The camera on a robot's hand looks out through a round hole in its plastic housing. Please close that hole, splash-tight and clear, for 800 units a year.

Everything is centred on the lens axis. The hole is 29 mm across, and the housing's inner face round it is flat. Behind it a ring of white lamps, at 13 mm radius, shines out through the same hole. Two hexagonal pillars stand on the inner face, and their nearest corners are 16.6 mm from the axis. The lens ends 4.6 mm behind the inner face and must not be touched.

The only load is wiping with a cloth. Temperature is 0 to 50 °C.

A flat disc on the inside of the housing keeps the outer face free of a loose edge. Both camera and lamps need a clear view, so the whole disc is transparent acrylic, with no frame or print.

Its diameter is 32 mm. That laps the 29 mm hole by 1.5 mm all round, enough for a closed ring of adhesive, and leaves 0.6 mm to the pillars. A wider lap would run into them.

At 1.5 mm thick it stays 3.1 mm clear of the lens and is stiff enough for a cloth. The disc has no holes or steps, so it is laser-cut from sheet, and at this volume no mould is needed.

CAD program (CadQuery, mm):

```python
"""Camera window."""

import cadquery as cq

WINDOW_D = 32
WINDOW_T = 1.5

result = cq.Workplane("XY").circle(WINDOW_D / 2).extrude(WINDOW_T)
```
